This is the tread of a small drive wheel that carries a sewer crawler in 300 mm pipes. We need 800 a year, four to a machine.

It sits on an aluminium hub. Measured outward from the machine's centre plane, the hub has a collar 84 mm in diameter from 66 to 69 mm, then a plain land 80 mm in diameter from 69 to 102 mm. A 90 mm wheel turns on the next axle, 120 mm away at the same height, so stay within a 70 mm radius. A larger tyre may be fitted outboard, from 113 mm. A bumper hangs 40 mm below the axle and needs at least 20 mm above a flat floor.

The machine weighs 25 kg on four wheels. One wheel may get the full 15 N m of its drive. Expect foul water, slime and grit.

Grip on slimy concrete and wear in grit call for a soft, tough rubber, so this is moulded natural rubber, bonded to the hub. The 80.1 mm bore slips over the land with room for adhesive, and the collar locates it. At 15 N m the bond carries 375 N on 8,290 mm2, or 0.05 MPa.

The diameter of 130 mm puts the bumper 25 mm above the floor and leaves 10 mm to the next wheel. A closed ring 5 mm wide runs at full diameter on the inner edge. Outboard of it stand 22 lugs, 5 to 7 mm proud, with open gaps between them for grit to leave.

The lug tips fall from 64.4 to 58 mm radius toward the outside. Body and lugs both shrink that way, so a simple mould parts at the ring and draws along the axle. In 300 mm pipe the wall rises faster than the tips do, so the outer lug ends bear and will wear first.

The part in FreeCAD (millimetres):

```python
"""Inner tyre."""

from math import sin, tan
import FreeCAD as App
import Part
from FreeCAD import Vector

HUB_X = 66
HUB_W = 36
HUB_COLLAR = 3
INNER_D, INNER_HUB_D, INNER_LUGS = 130, 84, 22


def outline(corners, z=0):
    """A closed wire through corners (u, v) at height z; a third number rounds that corner."""
    points, runs = [Vector(c[0], c[1], z) for c in corners], []
    for k, (p, corner) in enumerate(zip(points, corners)):
        if len(corner) < 3:
            runs.append((p, None, p))
            continue
        size = corner[2]
        back, on = (points[k - 1] - p).normalize(), (points[(k + 1) % len(points)] - p).normalize()
        half = back.getAngle(on) / 2
        leg = size / tan(half)
        crown = p + (back + on).normalize() * (size / sin(half) - size)
        runs.append((p + back * leg, crown, p + on * leg))
    edges = []
    for (a, crown, b), following in zip(runs, runs[1:] + runs[:1]):
        if crown is not None:
            edges.append(Part.Arc(a, crown, b).toShape())
        if (following[0] - b).Length > 1e-6:
            edges.append(Part.LineSegment(b, following[0]).toShape())
    return Part.Wire(edges)


def revolved(corners):
    profile = Part.Face(outline(corners)).rotated(Vector(0, 0, 0), Vector(1, 0, 0), 90)
    return profile.revolve(Vector(0, 0, 0), Vector(0, 0, 1), 360)


d = INNER_D
hub_d = INNER_HUB_D
lugs = INNER_LUGS
end = HUB_X + HUB_W

r, bore, flank, heel = d / 2, hub_d / 2 - 1.95, HUB_X + HUB_COLLAR, HUB_X + 8
tyre = revolved([(bore, flank), (r, flank, 1.5), (r, heel, 1), (r - 6, heel), (r - 14, end, 2), (bore, end)])
lug = Part.makeLoft([outline([(tip - 9, -w), (tip, -w + 1.8, 3), (tip, w - 1.8, 3), (tip - 9, w)], z) for z, tip, w in ((heel - 2, r - 0.6, 6.4), (end - 1, r - 7, 5.4))], True, True)
tyre = tyre.fuse([lug.rotated(Vector(0, 0, 0), Vector(0, 0, 1), k * 360 / lugs) for k in range(lugs)])

result = tyre.removeSplitter()
Part.show(result)
```
